Each valve of a pneumatic terminal needs a cover over its coils and lamp board that keeps out a 1 mm probe and guides up to two override buttons, which are pushed 2 mm by screwdriver, turned 45° to latch, and must ignore knocks. From the valve's front end and underside: it lies on the housing at 29.5 mm, where an M2 screw at 50.5 mm, with a 4 mm head seated at 31 mm, clamps it with 625 N; it meets the coil case at 19.3 mm, yoke ears 2.6 mm long that reach 23.5 mm, and a barb 4 mm wide on the housing's rear face (87.6 mm), 0.8 mm proud with its underside at 3.3 mm. The buttons, at 62.5 and 77.5 mm, are 3.95 mm wide with 4.6 mm skirts and 5.9 mm lugs, and at rest their skirts end at 32.8 mm and their tops at 33.8 mm; where a valve has only one coil, a blank button fills the rear collar; two clear lenses, 2.2 mm wide, are pressed into windows 3.6 mm long in the roof, centred at 85.4 mm and 2 mm to either side of the middle, and run on to the hood's rear edge, sunk 0.2 mm into the roof; valves 10.3 mm wide stand at 10.5 mm pitch, and 120,000 hoods are made a year.

Knocks are kept off by a collar round each button. It ends at 34 mm, 0.2 mm above the button, and its 4.2 mm hole admits a screwdriver but nothing wider. Inside, grooves 6.2 mm across guide the lugs and leave 0.8 mm of collar wall. After the 45° turn a lug rises 0.5 mm into a detent; a ramp throws back a turn that stops short of 30°.

The hood is injection moulded in PA6-GF30, with side walls of 0.85 to 1.0 mm and a 1 mm roof. Slides form the inside, the collars, the catch and the label holder's slots.

At the rear a tab snaps over the barb. It bends 0.6 mm over 12.4 mm: 1.5 x 1.1 x 0.6 / 12.4² = 0.6% strain, which this plastic takes. The lower edge of its opening lies at 3.1 mm, 0.2 mm below the barb's underside: if both lay at 3.3 mm, a hood whose edge comes out 0.1 mm high wouldn't latch. At the front the screw's head presses on 8.8 mm²: 625 / 8.8 = 71 MPa, so loss of clamp by creep needs a warm test.

Notches 2.8 mm long take the yoke ears. On a valve with one coil the rear pair would stay empty, open for 4.7 mm above the coil case, and only the neighbours, 0.2 mm away, would keep a 1 mm probe out. So the valve's designer is asked to screw a yoke down there too, without its coil: its ears leave gaps of 0.5 mm at most. Without that yoke such a valve must not stand at the end of the row. The gate sits in a pocket 0.5 mm deep, as its stub would otherwise touch the next valve, 0.2 mm away.

The part in CadQuery (millimetres):

```python
"""Hood."""

import cadquery as cq

DRAFT = 0.5
VALVE_W = 10.3
VALVE_L = 88.7
HALF = VALVE_W / 2
BODY_H = 29.5
BOSS_H = 33
HOOD_H = 31
BOSS_FRONT = 44
BOSS_BACK = 53.5
COLUMN_END = 55.3
SCREW_YS, SCREW_SEAT, SCREW_HOLE, SCREW_RECESS = (2.6, 50.5), 31, 2.2, 5
PILOT_YS = (62.5, 77.5)
SOLE_T = 1
PIN_PITCH = 2
FLOOR_H, HOUSING_END = 11, 87.6
CASE_FLOOR = 1
YOKE_Z = FLOOR_H + CASE_FLOOR
YOKE_H = 14.5
YOKE_BACK = 7.1
CASE_END, CASE_TOP, EAR_L, EAR_Z = 85.3, 19.3, 2.6, (17, 23.5)
HOOD_WALL, HOOD_ROOM, ROOF_Z = 1, 8.6, HOOD_H - 1
COLLAR_D, COLLAR_TOP, COLLAR_HOLE, COLLAR_BEVEL = 7.8, 34, 4.2, 0.7
CAP_NOTCH, CAP_NOTCH_YS = 1.2, [y + side * COLLAR_D / 2 for y in PILOT_YS for side in (-1, 1)]
LENS_Y, LENS_W, LENS_L, LENS_Z = 85.4, 2.2, 3.6, HOOD_H - 0.2
BARB_W = 4
BARB_Z = (3.3, 7.3)
TAB_Z = SOLE_T + 0.3
HOOD_GATE, GATE_POCKET = (BOSS_BACK - 1, (BODY_H + BOSS_H) / 2), (2.4, 0.5)  # y, z; diameter, depth
SPACER_T, VALVE_BOARD_T = 1.2, 0.8
VALVE_BOARD_Z = YOKE_Z + YOKE_H + SPACER_T
PUSH, LOCK, LOCK_RISE, LUG = 2, 45, 0.5, (5.9, 1.2, 2.3)  # travel, locking turn, rise into the detent, and lugs
SKIRT_D = 4.6
BUTTON_Z = VALVE_BOARD_Z + VALVE_BOARD_T + PUSH  # pushed, it stands on the board


def block(x0, x1, y0, y1, z0, z1, spots=((0, 0),)):
    """A block between the given limits, repeated at each (x, y) of spots."""
    return (
        cq.Workplane("XY", origin=((x0 + x1) / 2, (y0 + y1) / 2, z0))
        .pushPoints(list(spots))
        .rect(x1 - x0, y1 - y0)
        .extrude(z1 - z0)
    )


def rod(x, y, z, d, length):
    return cq.Workplane("XY", origin=(x, y, z)).circle(d / 2).extrude(length)


def turned(*outline):
    """An outline of (diameter, z) revolved about z."""
    return (
        cq.Workplane("XZ")
        .polyline([(d / 2, z) for d, z in outline])
        .close()
        .revolve(360, (0, 0, 0), (0, 1, 0))
    )


def ear_notches():
    return block(-HALF, HALF, -0.1, EAR_L + 0.1, EAR_Z[0] - 0.1, EAR_Z[1] + 0.5,
                 [(0, y - YOKE_BACK) for y in PILOT_YS])


def collar():
    return turned((COLLAR_HOLE, HOOD_H), (COLLAR_D, HOOD_H), (COLLAR_D - 0.1, COLLAR_TOP - COLLAR_BEVEL),
                  (COLLAR_D - 2 * COLLAR_BEVEL, COLLAR_TOP), (COLLAR_HOLE, COLLAR_TOP))


def cap_notches():
    """They undercut the foot of each collar, in front and behind, for a snap-on cap."""
    return (
        cq.Workplane("XY", origin=(0, 0, HOOD_H))
        .pushPoints([(0, y) for y in CAP_NOTCH_YS])
        .rect(2 * VALVE_L, CAP_NOTCH)
        .extrude(CAP_NOTCH)
    )


def hood_hollow():
    """The room under the hood's roof, drafted toward its open underside."""
    return (
        cq.Workplane("XY", origin=(0, VALVE_L / 2 - HOOD_WALL, FLOOR_H))
        .rect(HOOD_ROOM, VALVE_L)
        .extrude(ROOF_Z - FLOOR_H, taper=DRAFT)
        .cut(block(-HALF, HALF, -1, COLUMN_END, 0, BOSS_H))
    )


def button_way():
    """The room for a button's skirt and lugs: a ramp throws back a turn of under 30 degrees, and past its crest lies a detent."""
    side, top = LUG[1] / 2 + 0.1, BUTTON_Z + LUG[2]
    locked = top - PUSH + LOCK_RISE
    ramp = [(-2.4, ROOF_Z), (side, ROOF_Z), (side, top + 0.1), (-0.1, top + 0.1)]
    detent = [(-side, ROOF_Z), (side, ROOF_Z), (side, locked - 0.35), (0, locked), (-side, locked - 0.35)]
    way = rod(0, 0, ROOF_Z, SKIRT_D + 0.2, top - ROOF_Z)
    for section, turn in ((ramp, 0), (detent, -LOCK)):
        room = cq.Workplane("YZ").polyline(section).close().extrude(LUG[0])
        for lug in (0, 180):
            way = way.union(room.rotate((0, 0, 0), (0, 0, 1), lug + turn))
    return way.intersect(rod(0, 0, ROOF_Z, LUG[0] + 0.3, COLLAR_TOP - ROOF_Z))


hood = (
    cq.Workplane("YZ")
    .polyline([
        (BOSS_FRONT, BODY_H), (COLUMN_END, BODY_H), (COLUMN_END, CASE_TOP), (CASE_END, CASE_TOP),
        (CASE_END, FLOOR_H), (VALVE_L - HOOD_WALL, FLOOR_H), (VALVE_L - HOOD_WALL + 0.1, TAB_Z), (VALVE_L + 0.1, TAB_Z),
        (VALVE_L, HOOD_H), (COLUMN_END, HOOD_H), (BOSS_BACK, BOSS_H), (BOSS_FRONT, BOSS_H),
    ])
    .close()
    .extrude(HALF, both=True)
    .cut(hood_hollow())
)
for y in PILOT_YS:
    hood = hood.union(collar().translate((0, y, 0)))
hood = hood.cut(cap_notches()).cut(ear_notches())

# keeps the gate's stub off the next valve
gate_pocket = cq.Workplane("YZ", origin=(HALF, *HOOD_GATE)).circle(GATE_POCKET[0] / 2).extrude(-GATE_POCKET[1])
hood = (
    hood.cut(gate_pocket)
    .cut(rod(0, SCREW_YS[1], BODY_H, SCREW_HOLE, BOSS_H))
    .cut(rod(0, SCREW_YS[1], SCREW_SEAT, SCREW_RECESS, BOSS_H))
)
for y in PILOT_YS:
    hood = hood.cut(button_way().translate((0, y, 0)))

# slots for a label holder
slots = [(2.4 * i, 0) for i in (-1.5, -0.5, 0.5, 1.5)]
hood = hood.cut(block(-0.65, 0.65, BOSS_FRONT, BOSS_FRONT + 2.5, BODY_H + 0.8, BOSS_H - 0.8, slots))

# lamp windows
lamps = [(-PIN_PITCH, 0), (PIN_PITCH, 0)]
hood = (
    hood.cut(block(-LENS_W / 2, LENS_W / 2, LENS_Y, VALVE_L + 1, LENS_Z, HOOD_H, lamps))
    .cut(block(-LENS_W / 2, LENS_W / 2, LENS_Y - LENS_L / 2, LENS_Y + LENS_L / 2, ROOF_Z, HOOD_H, lamps))
)

# grip recess and sight hole in each side
sides = [(-HALF, 0), (HALF, 0)]
hood = (
    hood.cut(block(-0.1, 0.1, 79, 84.3, 27.3, 29.8, sides))
    .cut(block(-0.1, 0.1, 83, 84.8, 23.8, 26.5, sides))
    .cut(block(-1.2, 1.2, 83.5, 84.4, 23.8, 26.5, sides))  # only a slit goes through, to keep out the 1 mm probe of IP40
)

hood = (
    hood.cut(block(-HALF, HALF, VALVE_L - HOOD_WALL - 0.9, VALVE_L - HOOD_WALL, FLOOR_H, FLOOR_H + 4.5))  # frees the snap's tab
    .cut(block(-BARB_W / 2 - 0.2, BARB_W / 2 + 0.2, HOUSING_END, VALVE_L + 1, BARB_Z[0] - 0.2, BARB_Z[1] + 0.2))  # with play, so that the barb latches
)

result = hood
```
